- Locks a removable barbell peg into its post, so that the peg can't be pulled out by accident.
- Datum: peg axis, where it meets the post's front face.
- Post: 75 mm wide, 40 mm deep, with the peg's hole in the middle of its width.
- Peg: 25 mm round, passes right through the post, and can turn and slide in it. This part is fixed to the peg for good. The peg's front end is bent upward and carries a plate: without this part the peg weighs 0.26 kg, and when locked its centre of mass lies 46 mm in front of the datum and 11.5 mm above the peg's axis.
- The user frees the peg with a small turn of one hand. Left alone, it must return to the locked position by its own weight.
- It also stops the peg from sliding in too far: the sloping peg pushes rearward with up to 240 N.
- Forward pull to resist: 100 N.
- Two per bench, 60,000 a year.

One bent rod can lock the peg and stop it from sliding in, but it needs an added weight to fall back by itself. I use 8 mm S355 round bar, welded to the peg where its root touches the post's front face. That root is the stop against sliding in; from there the rod leans slightly forward, so only the root rubs on the paint.

The rod reaches 53 mm out from the peg's axis, runs back past the post and ends in a 40 mm tip. Held level, it clears the post's side by 11.5 mm and the peg pulls out. Let go, it has to drop 38° until it lies against the side. The tip has then swung about 20 mm in behind the rear wall, where it blocks the peg after 9 mm of travel.

The rod alone won't drop. Held level, the rod's weight turns the peg back with 24 N·mm, but the peg's raised end and plate take 0.26 × 9.81 × 11.5 × sin 38° = 18 N·mm of that, which leaves 6 N·mm. The peg hangs out in front, so it presses on the post's two walls with about 8 N in all, and at a friction coefficient of 0.2 it takes 8 × 12.5 × 0.2 = 20 N·mm to turn it. So a 20 mm round steel bar, 40 mm long, is welded along the back of the tip, flush with its end. Its 0.1 kg raises the turning moment to about 57 N·mm held level and 45 N·mm against the post's side, with friction then at about 15 N·mm. Held level, the bar clears the post's side by 5.5 mm. The return is still to be tested on coated parts.

A 100 N pull at the tip's end bends the root by 100 × 40 = 4 N·m and twists it by as much, together about 106 MPa. The bends have a 12 mm centre-line radius, so a wire bender can form the rod in one go.

CAD program (CadQuery, mm):

```python
"""Rest hook, drawn held level.

The origin is on the peg's axis, 4 mm in front of the post's front face.
+Y runs rearward along the peg and +Z runs up the post.
"""

import cadquery as cq

HOOK_D, HOOK_BEND_R = 8, 12
HOOK_ROOT, HOOK_REACH, HOOK_OUT, HOOK_BACK = 13.2, 53, 7, 57
HOOK_TIP = 40  # behind the post
WEIGHT_D, WEIGHT_L = 20, 40  # round bar along the back of the tip: turns the peg back
WELD_SINK = 0.5  # the bar is drawn this far into the tip, for the weld


def rod(points, bend_r, d):
    """Round stock bent along a centre line."""
    points = [cq.Vector(*p) for p in points]
    path = cq.Wire.makePolygon(points).fillet(bend_r)
    start = cq.Plane(origin=points[0], normal=points[1] - points[0])
    return cq.Workplane(start).circle(d / 2).sweep(path)


line = [
    (HOOK_ROOT, 0, 0),
    (HOOK_REACH, -HOOK_OUT, 0),
    (HOOK_REACH, HOOK_BACK, 0),
    (HOOK_REACH, HOOK_BACK, -HOOK_TIP),
]

weight_y = HOOK_BACK + (HOOK_D + WEIGHT_D) / 2 - WELD_SINK
weight = (
    cq.Workplane("XY", origin=(HOOK_REACH, weight_y, -HOOK_TIP))
    .circle(WEIGHT_D / 2)
    .extrude(WEIGHT_L)
)

result = rod(line, HOOK_BEND_R, HOOK_D).union(weight)
```
